Two of a quadcopter's four rotors turn anticlockwise seen from above, and each needs a ten-inch propeller of 127 mm pitch that gives up to 35 N. It sits on a grooved metal seat 17 mm across; a 5 mm shaft stands 16 mm out of that seat, threaded M5 over its last 10 mm, and takes a flanged locknut 5.8 high that needs two full turns of thread beyond it. The next rotor of the same size is 262.7 mm away, the motor holds 0.32 N m, and 1,600 are needed a year, in a quality that stays the same from one to the next.

Identical blades at 1,600 a year call for injection moulding, in nylon with 30% glass for stiffness. I use three blades, 254.2 across, which leaves 8.5 mm to the next disc.

The pitch angle falls from 18.6 degrees at 60 mm radius to 9 at the tip, which holds the 127 pitch over the outer half. Closer in, the blade is flatter than that.

At 35 N each blade carries 11.7 N, acting near 89 mm radius. That bends the root at 18 mm with 11.7 x 71 = 830 N mm, so the blade thickens from 1.1 at the tip to 2.7 there (3.2 measured upright, as in the program) and flares into the hub. Its edges keep lands of 0.6 to 0.7, where the mould parts.

The hub is 8 high: with the 5.8 nut this leaves 2.2 of shaft, enough for two turns. A ring-shaped pocket from below keeps its walls between 2.0 and 2.6, so they cool evenly, and a 4 mm rib stands behind each blade. Between the blades the hub's side widens downward, to leave the upper half of the mould. Under the blades the lower half forms it, and the same slope would be an undercut of up to 0.09, so there the side narrows downward by 1 degree, to a radius of 8.81 at the bottom.

The part in build123d (millimetres):

```python
"""Propeller CCW."""

from functools import cache
from math import radians, tan
from build123d import *

BLADES, HUB_D, HUB_H, HUB_BORE = 3, 18, 8, 5.05
HUB_POCKET, HUB_RIB = (4.6, 6.4, 5.8), 4  # inner radius, outer radius, depth; a rib stands behind each blade
UNDER_BLADE, HUB_FOOT = [(-7.1, 0), (7.2, 0), (7, 5.6), (-7, 2.1)], 8.81  # y and z round the hub's side under a blade, whose top edge lies within the blade; its radius at the bottom
LEADING_LAND, TRAILING_LAND = 0.7, 0.6
BLADE = [  # radius, leading edge, trailing edge, height of mid chord, pitch angle, thickness measured upright
    (5.5, 6.8, -6.8, 3.7, 12, 5.6), (9, 6.1, -5.9, 3.8, 20, 4.5), (13, 6.3, -6.1, 4.3, 28, 3.5),  # the root flares into the hub
    (18, 6.8, -7, 4.8, 31, 3.2), (30, 7.3, -10.4, 5.3, 28.5, 3.0), (42, 7.4, -12.2, 5.3, 25, 2.7),
    (60, 7, -11.3, 5.2, 18.6, 2.3), (80, 5.5, -10.3, 5.0, 14.2, 2.0), (100, 2.9, -9.5, 4.7, 11.4, 1.7), (127, -3.1, -8.5, 4.1, 9, 1.1)]
BLADE_RADII, TIP_R = (5.5, 9, 13, 18, 26, *range(37, 128, 10)), 5.5
BASE = (Align.CENTER, Align.CENTER, Align.MIN)


def smooth(rows, at):
    """A row between those of a table, on a smooth curve through them; the first column is the argument."""
    k = max(i for i, row in enumerate(rows[:-1]) if row[0] <= at or i == 0)
    near = lambda i: (rows[max(i - 1, 0)], rows[min(i + 1, len(rows) - 1)])
    step = rows[k + 1][0] - rows[k][0]
    t = (at - rows[k][0]) / step
    p, q = ([(v - u) * step / (b[0] - a[0]) for u, v in zip(a, b)] for a, b in (near(k), near(k + 1)))
    return [(1 + 2 * t) * (1 - t) ** 2 * u + t * (1 - t) ** 2 * m + t * t * (3 - 2 * t) * v + t * t * (t - 1) * n for u, v, m, n in zip(rows[k], rows[k + 1], p, q)][1:]


def outline(points, radius=0):
    """A polygon with rounded corners, as a sketch."""
    if sum(a[0] * b[1] - a[1] * b[0] for a, b in zip(points, [*points[1:], points[0]])) < 0:
        points = points[::-1]
    with BuildSketch() as sketch:
        Polygon(*points, align=None)
        if radius:
            fillet(sketch.vertices(), radius)
    return sketch.sketch


AEROFOIL = [(0, 0), (0.06, 0.5), (0.16, 0.85), (0.33, 1), (0.55, 0.85), (0.78, 0.48), (1, 0)]  # along the chord, share of the thickness


def camber(radius, t):
    """y and z of the blade's middle surface, t of the way from the leading to the trailing edge."""
    lead, trail, middle, angle, _ = smooth(BLADE, radius)
    y = lead + (trail - lead) * t
    return y, middle + (y - (lead + trail) / 2) * tan(radians(angle)) + 0.04 * (lead - trail) * 4 * t * (1 - t)


def blade_section(radius, hand):
    back, face, along = [], [], [t for t, _ in AEROFOIL]
    for t, share in AEROFOIL:
        y, z = camber(radius, t)
        land = LEADING_LAND + (TRAILING_LAND - LEADING_LAND) * t
        half = (land + (smooth(BLADE, radius)[-1] - land) * share) / 2
        back.append(Vector(radius, hand * y, z + half))
        face.append(Vector(radius, hand * y, z - half))
    return Wire([Edge.make_spline(back, parameters=along), Edge.make_line(back[-1], face[-1]), Edge.make_spline(face, parameters=along), Edge.make_line(face[0], back[0])])


@cache
def blade(hand):
    """The edges keep a narrow land for the mould's parting"""
    tip, lead = BLADE[-1][0] - 0.2, BLADE[-1][1] + 2.2
    with BuildPart() as part:
        add(Solid.make_loft([blade_section(radius, hand) for radius in BLADE_RADII]))
        with BuildSketch() as corner:  # rounds the tip's leading corner
            add(outline([(tip - 1.6 * TIP_R, hand * (lead + 1.6)), (tip, hand * (lead - 1.6)), (tip, -hand * 15), (tip + 5, -hand * 15), (tip + 5, hand * (lead + 1.6))]))
            fillet(corner.vertices().sort_by_distance((tip, hand * lead))[0], TIP_R)
        extrude(amount=2 * HUB_H, mode=Mode.SUBTRACT)
    return part.part


hand = 1

inner, outer, deep = HUB_POCKET
with BuildPart() as part:
    Cone(HUB_D / 2, HUB_D / 2 - 0.15, HUB_H, align=BASE)
    with BuildPart(mode=Mode.PRIVATE) as relief:  # under a blade the side narrows downward, to leave the mould's lower half
        extrude(Plane.YZ * outline([(hand * y, z) for y, z in UNDER_BLADE]), HUB_D, dir=(1, 0, 0))
        Cone(HUB_FOOT, HUB_FOOT + HUB_H * tan(radians(1)), HUB_H, align=BASE, mode=Mode.SUBTRACT)
    with PolarLocations(0, BLADES):
        add(relief.part, mode=Mode.SUBTRACT)
    with PolarLocations(0, BLADES):
        add(blade(hand))
    Cone(HUB_BORE / 2 + 0.09, HUB_BORE / 2, HUB_H, align=BASE, mode=Mode.SUBTRACT)  # for the M5 shaft
    with BuildSketch():
        Circle(outer)
        Circle(inner, mode=Mode.SUBTRACT)
        with PolarLocations(HUB_D / 4, BLADES):
            Rectangle(HUB_D / 2, HUB_RIB, mode=Mode.SUBTRACT)
    extrude(amount=deep, taper=1, mode=Mode.SUBTRACT)

result = part.part
```
